A patient's bare lower leg lies in a hard L-shaped shell and is moved round for 15 minutes at a time. Design the padding between them.

Datum is the line where the shell's inner sole and calf faces would meet; they open at 97.5 degrees, with a heel radius of 21 mm. The shell runs about 230 mm along the sole and 290 mm along the calf. Inside it is 106 mm wide at the heel, 114 mm at the ball of the foot, 165 mm along the sole, and 131 mm at the calf strap, 229 mm along the calf. A wedge lies on the sole from 140 to 208 mm, rising from 3 to 14 mm. The side walls stand about 20 mm above the sole as far as the toes, and above the calf 20 mm near the ankle and 55 mm near the knee. Inside each wall are three strap rivet heads, 7 mm across and 2.4 mm high: one 73 mm along the sole and 11 mm above it, and two 91 and 229 mm along the calf, 14 and 44 mm above it.

The leg weighs 10 kg. The shell's bare edges must not touch skin. The padding comes out by hand for washing and goes back the same way each time. Yearly need: 4,800.

The padding has to follow a heel, two flaring walls and a raised toe without creases, so it is moulded in foam to that shape rather than folded from sheet. It is 8 mm thick, which leaves about 98 mm at the ball of the foot and 115 mm at the calf strap. More foam would be softer but would shut out larger legs.

It stands well above the shell's side walls and runs about 25 mm past its calf end, so skin meets foam and not a plastic edge. Its underside starts to rise 100 mm along the sole, in a curve that runs into the wedge's slope.

Two patches of hook-and-loop tape, one on the sole and one on the calf, hold it and let it lift out. They lie in dents 1.6 mm deep, the thickness of both tapes, so they make no lump under the leg. Six more dents, 12 mm across and 2.5 mm deep, lie over the rivet heads; without them each head would push a hard lump 2.4 mm into the foam beside the leg. They leave 2.5 mm round each head, because foam put back by hand never lies in quite the same place, and 5.5 mm of foam over it. The mould's bumps for them are undercuts, but soft foam springs off them. A shallow seam line runs 6 mm inside the edge.

The part in FreeCAD (millimetres):

```python
"""Liner. It lifts off two patches of hook-and-loop tape, which lie in shallow dents.

x runs along the calf toward the knee, y toward the toes, z across; the brief's datum line lies at x = 42.4, y = -100.
"""

import math
import FreeCAD as App
import Part
from FreeCAD import Vector

SOLE_AT, SOLE_LEAN, CALF_Y, HEEL_R = 26, 7.5, -103, 24
HEEL_HALF, FLARE_X, FLARE_Y = 55, 0.05, 0.03
CORNER_R, TOE_ROUND, CALF_ROUND = 10, (30, 150, 26), (145, 285, 43)  # from, to, radius reached
SHELL_T, LINER_T, TOE_LIFT = 3, 8, 0.16
LINER_EDGE = [(-20, -125, 0), (362, -125, 0), (354, -77, 60), (330, -20, 55), (266, -8, 110), (167, -43, 200), (86, -61, 5), (83, 28, 200), (65, 112, 70), (40, 141, 10), (-20, 133, 0)]
BINDING, BINDING_SEAM = 6, (1.2, 0.6)  # round the liner's edge; width and depth of its seam
WEDGE_FROM = 35
TAPE, TAPE_SOLE_Y, TAPE_CALF_X = (40, 20, 0.8), -53, 110  # hook-and-loop
RIVETS, RIVET_DENT = [(44, -26), (133, -86), (271, -56)], (12, 2.5)  # on each side wall; width and depth of the dent over a head


def sin(degrees):
    return math.sin(math.radians(degrees))


def cos(degrees):
    return math.cos(math.radians(degrees))


def tan(degrees):
    return math.tan(math.radians(degrees))


UPRIGHT = App.Rotation(Vector(1, 0, 0), -90)  # turns z off the calf face, toward the leg
SOLE = App.Placement(Vector(0, 0, 0), App.Rotation(Vector(0, 0, -1), Vector(-sin(SOLE_LEAN), cos(SOLE_LEAN), 0), Vector(cos(SOLE_LEAN), sin(SOLE_LEAN), 0), "ZXY"))  # in an orthosis: y along the sole, z toward the foot


def headings(corners):
    """The directions in which a closed run of corners (x, y, radius) reaches and leaves each of them."""
    points = [Vector(x, y, 0) for x, y, _ in corners]
    legs = [(b - a).normalize() for a, b in zip(points, points[1:] + points[:1])]
    return list(zip(legs[-1:] + legs[:-1], legs))


def shifted(corners, by):
    """The same run, moved to its left: inward, if it goes round anticlockwise."""
    moved = []
    for (x, y, r), (a, b) in zip(corners, headings(corners)):
        step = (a + b) * (by / (1 + a.dot(b)))
        moved.append((x - step.y, y + step.x, r and r - by * math.copysign(1, a.cross(b).z)))
    return moved


def bends(corners):
    """Start, middle and end of the arc at each corner."""
    arcs = []
    for (x, y, r), (a, b) in zip(corners, headings(corners)):
        turn, at = math.degrees(math.atan2(a.cross(b).z, a.dot(b))), Vector(x, y, 0)
        reach = r * tan(abs(turn) / 2)
        middle = at + (b - a).normalize() * (r / cos(turn / 2) - r) if r else at
        arcs.append((at - a * reach, middle, at + b * reach))
    return arcs


def outline(corners, inset=0, z=0):
    """The closed wire through rounded corners."""
    arcs, edges = bends(shifted(corners, inset)), []
    for (start, middle, end), following in zip(arcs, arcs[1:] + arcs[:1]):
        if (end - start).Length > 1e-6:
            edges.append(Part.Arc(start, middle, end).toShape())
        if (following[0] - end).Length > 1e-6:
            edges.append(Part.LineSegment(end, following[0]).toShape())
    return Part.Wire(edges).translated(Vector(0, 0, z))


def oblong(length, width, r, at=(0, 0)):
    return [(at[0] + x * length / 2, at[1] + y * width / 2, r) for x, y in ((-1, -1), (1, -1), (1, 1), (-1, 1))]


def prism(corners, z0, z1):
    return Part.Face(outline(corners, z=z0)).extrude(Vector(0, 0, z1 - z0))


def drafted(corners, z0, z1, draft, inset=0):
    """A prism that narrows from z0 to z1."""
    return Part.makeLoft([outline(corners, inset, z0), outline(corners, inset + abs(z1 - z0) * tan(draft), z1)], True, True)


def half_width(x, y):
    """Both side walls are flat, and open toward knee and toes."""
    return HEEL_HALF + FLARE_X * (x - SOLE_AT) + FLARE_Y * (y - CALF_Y)


def toe_lift(along):
    """How far the wedge lifts the liner off the sole."""
    run = along - WEDGE_FROM + 40
    return TOE_LIFT * (max(run, 0) ** 2 / 80 if run < 40 else run - 20)


def trough(inset):
    """The room bounded by lifted sole, heel, calf and both side walls, that far inside the shell's skin; it runs on past toes and knee."""
    def corner(at, start, end, r):
        t = min(max((at - start) / (end - start), 0), 1)
        return CORNER_R + (r - CORNER_R) * t * t * (3 - 2 * t)

    up, along = Vector(cos(SOLE_LEAN), sin(SOLE_LEAN), 0), Vector(-sin(SOLE_LEAN), cos(SOLE_LEAN), 0)
    heel = Vector((SOLE_AT + HEEL_R - (CALF_Y + HEEL_R) * up.y) / up.x, CALF_Y + HEEL_R, 0)
    steps = [4, 9, 16, 26, 40, *range(60, 341, 20)]
    stations = [(up * (SOLE_AT + toe_lift(a)) + along * a, up, corner(a, *TOE_ROUND)) for a in [heel.dot(along) + s for s in steps[-3::-1]]]
    turns = [SOLE_LEAN + (90 - SOLE_LEAN) * k / 8 for k in range(9)]
    stations += [(heel - n * HEEL_R, n, CORNER_R) for n in [Vector(cos(t), sin(t), 0) for t in turns]]
    stations += [(Vector(heel.x + s, CALF_Y, 0), Vector(0, 1, 0), corner(heel.x + s, *CALF_ROUND)) for s in steps]
    first, last = stations[0][0] + up * 380, stations[-1][0] + Vector(0, 345, 0)
    sections = []
    for k, (point, n, r) in enumerate(stations):
        point, r, far = point + n * inset, max(r - inset, 4), first + (last - first) * (k / (len(stations) - 1))
        lean = math.degrees(math.atan(FLARE_X * n.x + FLARE_Y * n.y))
        flat = half_width(point.x, point.y) - inset + r * tan(lean) - r / cos(lean)
        left = [point + n * (r - r * cos(a)) + Vector(0, 0, flat + r * sin(a)) for a in (0, 45, 90 - lean)] + [far + Vector(0, 0, half_width(far.x, far.y) - inset)]
        right = [Vector(p.x, p.y, -p.z) for p in left]
        curves = [Part.LineSegment(right[0], left[0]), Part.Arc(*left[:3]), Part.LineSegment(left[2], left[3]), Part.LineSegment(left[3], right[3]),
                  Part.LineSegment(right[3], right[2]), Part.Arc(*right[2::-1])]
        sections.append(Part.Wire([c.toShape() for c in curves]))
    return Part.makeLoft(sections, True, False, False, 8)


def rivet_dent(x, y, side):
    """Room for a rivet's head, square to the side wall; it starts 1 mm outside the foam."""
    across, depth = RIVET_DENT
    inward = Vector(FLARE_X, FLARE_Y, -side).normalize()
    start = Vector(x, y, side * half_width(x, y)) + inward * (SHELL_T - 1)
    return Part.makeCylinder(across / 2, depth + 1, start, inward)


TAPE_PLACES = [SOLE * App.Placement(Vector(0, TAPE_SOLE_Y, SOLE_AT + SHELL_T), App.Rotation()), App.Placement(Vector(TAPE_CALF_X, CALF_Y + SHELL_T, 0), UPRIGHT)]

wide, deep = BINDING_SEAM
seam = prism(shifted(LINER_EDGE, BINDING), -90, 90)
seam = seam.cut(prism(shifted(LINER_EDGE, BINDING + wide), -90, 90)).cut(trough(SHELL_T + deep))

liner = trough(SHELL_T).common(prism(LINER_EDGE, -90, 90))
liner = liner.cut(trough(SHELL_T + LINER_T))
liner = liner.cut(seam)
liner = liner.cut([drafted(oblong(*TAPE[:2], 2), -1, 2 * TAPE[2], 65, -6).transformed(place.toMatrix()) for place in TAPE_PLACES])
liner = liner.cut([rivet_dent(x, y, side) for x, y in RIVETS for side in (1, -1)])

result = liner
Part.show(result)
```
